The operating panel of a driverless truck sits in a recess of its plastic cover. We need the front plate that carries the devices. Positions are from the recess's centre, across and up.
- Recess: 404 x 198, corner radius 8. Its floor has an opening of 372 x 172, and 4.5 mm holes at (±194, ±60).
- Touchscreen, mounted from behind: glass 245 x 143 centred at (−42, 0), M3 threads at (−173, ±70) and (89, ±70).
- Emergency stop, push button and key switch: standard 22 mm devices at (140, −60), (140, 5) and (140, 66), each clamped with a nut.
- A hurried hand hits the stop button with 200 N.
- The touchscreen's own screws mustn't catch sleeves or cloths.
- 150 a year, indoors, visible to every user.

A flat plate can hold everything, so the panel is built on the bench and dropped into the recess complete. It measures 402 x 196 with 7 mm corners, 1 mm smaller all round than the recess. Laser cutting suits 150 a year and places all openings in one set-up.

The material is 3 mm aluminium 5052-H32, painted black. Three millimetres is enough to countersink M3 screws and keep about 1.3 mm of metal under the cone, so the screen's screws lie flush. The screen opening is 246 x 144, which leaves 0.5 mm round the glass. The three devices sit in 22.3 mm holes.

ISO 13850 asks for a yellow background behind the red emergency stop, and black paint alone would give it none. So a yellow disc of 60 mm with a 22.3 mm hole, bought with the button, is clamped under the button's collar; it stays 8 mm inside the plate's lower edge and clear of the screen and the push button.

Four M4 holes lie on the cover's rim, outside its opening, so a blow on the stop button passes through the plate into the recess floor and not into the screen.

CAD program (OpenSCAD, mm):

```openscad
// Bezel.

$fn = 96;

CLEAR_3 = 3.4;
CLEAR_4 = 4.5;
SIDES = [-1, 1];
RECESS = [404, 198];
BEZEL_T = 3;
SCREEN_U = -42;
SCREEN = [246, 144];
BUTTON_U = 140;
STOP_V = -60;
RESET_V = 5;
KEY_V = 66;
BEZEL_HOLES = [for (a = SIDES, b = SIDES) [a * 194, b * 60]];
SCREEN_HOLES = [for (a = SIDES, b = SIDES) [SCREEN_U + a * 131, b * 70]];
eps = 0.01;

module holes(d, places) {
    for (p = places)
        translate([p[0], p[1], -eps])
            cylinder(d = d, h = BEZEL_T + 2 * eps);
}

// Clearance holes, countersunk for ISO 10642.
module sunk(d, clear, places) {
    sink = 1.12 * d - clear / 2;
    holes(clear, places);
    for (p = places)
        translate([p[0], p[1], BEZEL_T - sink])
            cylinder(r1 = clear / 2, r2 = clear / 2 + sink + eps, h = sink + eps);
}

module rounded(size, radius) {
    offset(r = radius)
        square([size[0] - 2 * radius, size[1] - 2 * radius], center = true);
}

difference() {
    linear_extrude(BEZEL_T)
        rounded([RECESS[0] - 2, RECESS[1] - 2], 7);
    translate([SCREEN_U, 0, -eps])
        linear_extrude(BEZEL_T + 2 * eps)
            rounded(SCREEN, 3);
    holes(22.3, [for (v = [STOP_V, RESET_V, KEY_V]) [BUTTON_U, v]]);  // a bought yellow disc of 60 goes under the stop button's collar
    sunk(3, CLEAR_3, SCREEN_HOLES);
    holes(CLEAR_4, BEZEL_HOLES);
}
```
